An oven at 20 to 60 °C has a hollow plastic door in a room at 18 to 30 °C. This piece insulates the door from inside.

- It lies on the door's flat inner face, within a closed rib 5 mm thick and 27 mm high; nothing passes through the door there.
- The rib's outer corners, in mm as x, z and radius from the lower left of its extent: (56, 0, R6), (222, 0, R38), (222, 337, R30), (178, 389, R25), (0, 389, R45), (0, 283, R15), (56, 201, R20).
- With the door shut, screw heads in the oven come within 26.8 mm of the door's inner face. Do not touch them.
- The rib's top carries the door's gasket and must stay free.
- The piece moves with the door and bears no load.
- Make 400 a year.

Nothing loads this piece, so plain foam sheet cut to outline is enough. It is bonded to the door.

I chose 20 mm thickness. It fills most of the pocket, stays 7 mm below the top of the rib so that the gasket is free, and clears the oven's nearest screw heads by 6.8 mm.

The worst case for heat is 60 °C inside and 18 °C outside. With an area of about 0.065 m² and foam of about 0.035 W/(m K), the loss is 0.035 × 0.065 × 42 / 0.02 = 4.8 W. Foam half as thick would let through twice that.

The outline follows the inside of the rib with a 0.5 mm gap. The sheet drops in without being forced, yet hardly any of the face within the rib is left bare. There are no holes, because everything that passes through the door lies outside the rib.

CAD program (build123d, mm):

```python
"""Door insulation.

The lower left of the rib's extent lies at x = 34, z = 349.
The door's inner face lies at y = -2, and the oven toward +y.
"""

from build123d import *

SIDE = 4
SEAL_LINE = [(90, 349, 6), (256, 349, 38), (256, 686, 30), (212, 738, 25), (34, 738, 45), (34, 632, 15), (90, 550, 20)]
OVEN_DOOR_Y = (-6, 26)


def outline(corners):
    """A face through corners (u, v) or (u, v, radius)."""
    with BuildSketch(mode=Mode.PRIVATE) as sketch:
        Polygon(*[c[:2] for c in corners], align=None)
        for u, v, *radius in corners:
            if any(radius):
                fillet(sketch.vertices().sort_by_distance((u, v, 0))[0], *radius)
    return sketch.face()


def grown(corners, amount):
    with BuildSketch(mode=Mode.PRIVATE) as sketch:
        add(outline(corners))
        offset(amount=amount)
    return sketch.face()


def slab(plane, shape, span, mode=Mode.ADD):
    """Extrudes a face or list of corners, drawn on a main plane, between two coordinates."""
    way, face = Vector(*map(abs, plane.z_dir)), outline(shape) if isinstance(shape, list) else shape
    extrude(Pos(way * min(span)) * plane.location * face, max(span) - min(span), dir=way, mode=mode)


with BuildPart() as foam:
    slab(Plane.XZ, grown(SEAL_LINE, -5.5), (OVEN_DOOR_Y[0] + SIDE, OVEN_DOOR_Y[0] + SIDE + 20))

result = foam.part
```
